Two of these, back to back, form the 600 mm column of a raised floor post, between a foot plate and a cap. The face away from the other channel takes M6 to M12 channel nuts for 41 mm strut (BS 6946: 41 mm wide and deep, 22 mm opening, return lips 7.5 mm deep), and M10 bolts cross the side walls at 50 mm steps, 20.5 mm from the back. Together the pair carries 4 kN, applied 65.5 mm from the joint between them along the long axis of the column's cross-section, or 20.5 mm along and 45 mm across it. The air is sometimes damp and must stay free of whiskers. At 6,000 a year, they are made by a shop with no roll former and no brake tools for lips this short.

The standard fixes the outline, which leaves the wall, the corners and the way to form them. I choose 2.5 mm S235. At a row of holes the pair keeps about 486 mm²; the sideways load gives 8 MPa direct and about 38 MPa of bending, far below 235.

With rolling and braking ruled out, 6,000 a year can carry a die. It pierces coil, curls the lips first, then folds the walls. Each shoulder is one full round of 4.75 mm outside radius, which a die can curl. The inside corners are 2 mm, and all bends cross the coil's grain.

Twelve 11 mm holes in each side wall start 25 mm from the ends and stay about 10 mm clear of the bends. The web has 28 x 14 mm slots at the same pitch. They vent the lap between the two backs when the welded column is dipped in zinc, and the 22 mm of web between them takes the spot welds.

The part in CadQuery (millimetres):

```python
"""Channel. The back of the web lies on x = 0, and the opening faces +x."""

import cadquery as cq

M10_CLEAR = 11  # ISO 273, for the M10 bolts across the side walls
STRUT, OPENING = 41, 22
LIP = 7.5  # depth of the return lips
WALL, WALL_R = 2.5, 2
CROWN_R = (STRUT - OPENING) / 4  # each shoulder is one full round, curled in a die instead of rolled
CHANNEL_L = 600
HOLE_PITCH, HOLE_COUNT = 50, 12
WEB_SLOT_L, WEB_SLOT_W = 28, 14

side, lip, crown, tip = STRUT / 2, OPENING / 2, STRUT - CROWN_R, STRUT - LIP
channel = (
    cq.Workplane("XY")
    .moveTo(0, 0)
    .lineTo(0, side - WALL_R - WALL)
    .tangentArcPoint((WALL_R + WALL, side), relative=False)
    .lineTo(crown, side)
    .threePointArc((STRUT, side - CROWN_R), (crown, lip))
    .lineTo(tip, lip)
    .lineTo(tip, lip + WALL)
    .lineTo(crown, lip + WALL)
    .threePointArc((STRUT - WALL, side - CROWN_R), (crown, side - WALL))
    .lineTo(WALL + WALL_R, side - WALL)
    .tangentArcPoint((WALL, side - WALL - WALL_R), relative=False)
    .lineTo(WALL, 0)
    .mirrorX()
    .extrude(CHANNEL_L)
)

holes = (
    cq.Workplane("XZ", origin=(STRUT / 2, 0, CHANNEL_L / 2))
    .rarray(1, HOLE_PITCH, 1, HOLE_COUNT)
    .circle(M10_CLEAR / 2)
    .extrude(side, both=True)
)
web_slots = (
    cq.Workplane("YZ", origin=(0, 0, CHANNEL_L / 2))
    .rarray(1, HOLE_PITCH, 1, HOLE_COUNT)
    .slot2D(WEB_SLOT_L, WEB_SLOT_W, 90)
    .extrude(WALL)
)

result = channel.cut(holes).cut(web_slots)
```
